On the moving head of an underwater lift, a short post carries the platform's top. This part is its seat, and keeps it from turning while its nut is tightened from below with 0.6 N·m.

- Datum: the column's axis, y to the rear. The post stands at (0, −11). Its seat is 10 mm across. Below that it has a key 7 mm across with two flats 5 mm apart, facing front and rear, 1.3 mm long, and then an M4 stud.
- The part lies on a steel spacer that reaches from x −16.5 to 16.5 and y −15 to 7. The key must not touch the spacer.
- A 3 mm dowel stands 1.5 mm out of the spacer at (11, 2).
- At most 2 mm thick, within 60 x 40 mm.
- Lives in tap water. 60 a year.

All it needs is a flat plate with two holes, so it is laser-cut from 1.5 mm stainless 316, then tumbled, polished and passivated. That thickness is 0.2 mm more than the key's length, so the post seats on the plate, and it brings the plate flush with the dowel's end.

The post's hole is 7.2 mm across with flats 5.2 mm apart. The 0.2 mm of play suits a laser-cut edge, and the post can turn only slightly before it stops. The plate passes the torque on to the dowel, 17 mm away: 600 / 17 = 35 N, or 8 MPa on the edge of its 3.2 mm hole. One dowel is enough, since the post's stud holds the plate at its other end.

The outline, 46 x 28 mm, covers the spacer and runs on to the left and the rear.

CAD program (OpenSCAD, mm):

```openscad
// Upper plate.

$fn = 96;

rod_pitch = 22;
rod_y = -7;
rod_axes = [for (side = [-1, 1]) [side * rod_pitch / 2, rod_y]];
plate_t = 1.5;
plate_r = 0.5;
plate_left = -29;
plate_front = -16;
plate_rear = 12;
upper_right = 17;
dowels = [for (axis = rod_axes) [axis[0], 2]];  // pressed into the spacer; the right one is longer, and clocks the upper plate too
dowel_d = 3;
cut_play = 0.2;  // of the dowel and the post's key in their laser-cut holes
post_at = [0, -11];
post_d = 10;
key_d = 7;
key_af = 5;
eps = 0.01;

module plate_outline(right) {
    translate([plate_left, plate_front])
        offset(r = plate_r)
            offset(delta = -plate_r)
                square([right - plate_left, plate_rear - plate_front]);
}

module key_hole() {
    translate(post_at)
        intersection() {
            circle(d = key_d + cut_play);
            square([post_d, key_af + cut_play], center = true);
        }
}

difference() {
    linear_extrude(plate_t)
        plate_outline(upper_right);
    translate([0, 0, -eps])
        linear_extrude(plate_t + 2 * eps)
            key_hole();
    translate([dowels[1][0], dowels[1][1], -eps])
        cylinder(d = dowel_d + cut_play, h = plate_t + 2 * eps);
}
```
